Cast-resin insulators in a 12 kV switch need M10 threads at their ends. The same part serves in support posts and in the rods that push the breaker's contacts.

- It is cast into the resin with its open face flush with the insulator's end.
- It takes an M10 bolt or stud, which enters up to 14.3 mm.
- A post is 90 mm long, with one part at each end and the full voltage between them.
- The slimmest resin core round it is 30 mm across.
- In a pushrod it is pressed with 1,970 N while the breaker is closed, and jerked the other way at each of 10,000 openings.
- A pushrod is 67 mm long, and an earthed steel anchor reaches 18 mm into its other end.
- It must neither turn nor pull out when bolts are tightened.
- Liquid resin must not reach the thread.
- A product holds 15, so 9,000 are made a year.

Nine thousand small round parts a year suit a lathe and free-cutting brass, which taps cleanly.

The body is 18 mm across and 25 mm long, and leaves 6 mm of resin round it in the slimmest core. Halfway along, a waist narrows it to 15 mm. Resin fills the waist and holds the insert against pulling. Knurling in the same lathe stops it from turning.

The M10 thread is 17 mm deep, so the longest bolt ends 2.7 mm before it does. The hole is blind, and 3.5 mm of metal closes it against the resin. The point of a common 118° drill takes 2.6 mm of that at the centre, and the 1 mm left still keeps the resin out.

That closed end faces the other electrode, so its rim is rounded to 4 mm. A sharp rim would concentrate the electric field in the resin. In a post, 90 - 2 × 25 = 40 mm of resin remains between the two inserts. A pushrod is tighter: 67 - 25 - 18 = 24 mm remains between the insert and the steel anchor.

In a pushrod the end presses on the resin with 1,970 / 254 mm² = 8 MPa.

The part in build123d (millimetres):

```python
"""Insert."""

from functools import cache
from build123d import *

ZERO = (0, 0)
GAS_THREAD = 13.16  # G1/4
PITCH = {3: 0.5, 4: 0.7, 6: 1, 8: 1.25, 10: 1.5, 12: 1.75, GAS_THREAD: 1.337, 14: 1.5, 16: 2}
TAP_DRILL = {3: 2.5, 4: 3.3, 6: 5, 8: 6.8, 10: 8.5, 12: 10.2, GAS_THREAD: 11.8, 14: 12.5, 16: 14}
INSERT_D = 18
INSERT_H = 25
INSERT_WAIST = (11, 17)
INSERT_THREAD = 17


def drill(spots, d, plane=Plane.XY, span=(-1500, 1500)):
    with BuildSketch(plane.offset(span[0])) as holes:
        with Locations(*spots):
            Circle(d / 2)
    extrude(holes.sketch, span[1] - span[0], mode=Mode.SUBTRACT)


def tapped(size, mouth, end, spots=(ZERO,), plane=Plane.XY):
    """Blind threads from the mouth to their end, drilled three pitches deeper."""
    beyond = 3 * PITCH[size] * (1 if end > mouth else -1)
    drill(spots, size, plane, sorted((mouth, end)))
    drill(spots, TAP_DRILL[size], plane, sorted((mouth, end + beyond)))


def turn(*profile, mode=Mode.ADD):
    """A closed (radius, z) profile, revolved about z; a third number rounds that corner."""
    with BuildSketch(Plane.XZ) as section:
        Polygon(*[p[:2] for p in profile], align=None)
        for r, z, radius in [p for p in profile if len(p) == 3]:
            fillet(section.vertices().sort_by_distance((r, z, 0))[0], radius)
    revolve(section.sketch, Axis.Z, mode=mode)


def insert_body(z, way, mode):
    """A waisted insert whose face lies at z; its round end eases the field. The knurl round it is not drawn."""
    r, (near, far) = INSERT_D / 2, INSERT_WAIST
    profile = (0, 0), (r, 0), (r, near), (r - 1.5, near + 2), (r - 1.5, far - 2), (r, far), (r, INSERT_H, 4), (0, INSERT_H)
    turn(*[(u, z + way * v, *corner) for u, v, *corner in profile], mode=mode)


@cache
def make_insert():
    with BuildPart() as part:
        insert_body(0, 1, Mode.ADD)
        tapped(10, 0, INSERT_THREAD)
    return part.part


result = make_insert()
```
